The tines of a salvage grapple are pairs of 10 mm aluminium plates whose outer faces stand 76 mm apart. This cross-piece ties the two plates of a pair together so that they share a load that touches only one of them. At worst 3.5 kN comes on one plate and half of it must cross to the other. The tines work in sea water and scrape along the seabed, so nothing may catch on their outsides. The vehicles built in a year take 384.

384 plain pieces should cost one saw cut each, so this is round bar, sawn to 76 mm and tumbled. Its ends come flush with the plates' outer faces and are welded there. 6061-T6 welds to the plates and forms no galvanic pair with them.

Half of 3.5 kN crosses from plate to plate and bends the bar in an S. The plates' holes are 0.4 mm wider than the bar, so only the welds hold it, 76 mm apart, with 1.75 kN × 38 mm = 66.5 N m at each. A diameter of 25 mm has a modulus of 1,534 mm³, so the stress is 43 MPa, low enough beside a weld even if one rung takes it all. Solid bar encloses no space that could trap air or water, and weighs 0.1 kg.

The part in build123d (millimetres):

```python
"""Rung."""

from build123d import *

TINE_W = 76
RUNG_D = 25


def along(at, z_dir, x_dir=None):
    return Location(Plane(origin=at, x_dir=x_dir, z_dir=z_dir))


def outline(points, plane=Plane.XY):
    """A closed sketch through points; a third number rounds that corner."""
    with BuildSketch() as sketch:
        Polygon(*[p[:2] for p in points], align=None)
        for x, y, radius in (p for p in points if len(p) == 3):
            fillet(sketch.vertices().sort_by_distance((x, y, 0))[0], radius)
    return plane * sketch.sketch


def half_section(points):
    """The section of a turned piece, as (radius, z)."""
    return outline(points, Plane.XZ)


def drill(holes):
    """Cuts a table of holes into the piece in hand; depth is that of the drill's point."""
    for h in holes:
        r, depth = h.get("ream", h["d"]) / 2, h["depth"]
        side = [(r, -1)]
        if "tap" in h:
            side = [(h["tap"] / 2, -1), (h["tap"] / 2, h["tap_depth"]), (r, h["tap_depth"])]
        if "countersink" in h:
            side = [(h["countersink"] / 2, -1), (h["countersink"] / 2, 0), (side[0][0], h["countersink"] / 2 - side[0][0]), *side[1:]]
        if "counterbore" in h:
            side = [(h["counterbore"][0] / 2, -1), (h["counterbore"][0] / 2, h["counterbore"][1]), (r, h["counterbore"][1])]
        place = along(h["at"], h["along"])
        revolve(place * half_section([(0, -1), *side, (r, depth - 0.6 * r), (0, depth)]), Axis(h["at"], h["along"]), mode=Mode.SUBTRACT)


d = RUNG_D
length = TINE_W
wall = 0
holes = ()

with BuildPart() as bar:
    with BuildSketch():
        Circle(d / 2)
        if wall:
            Circle(d / 2 - wall, mode=Mode.SUBTRACT)
    extrude(amount=length / 2, both=True)
    drill(holes)

result = bar.part
```
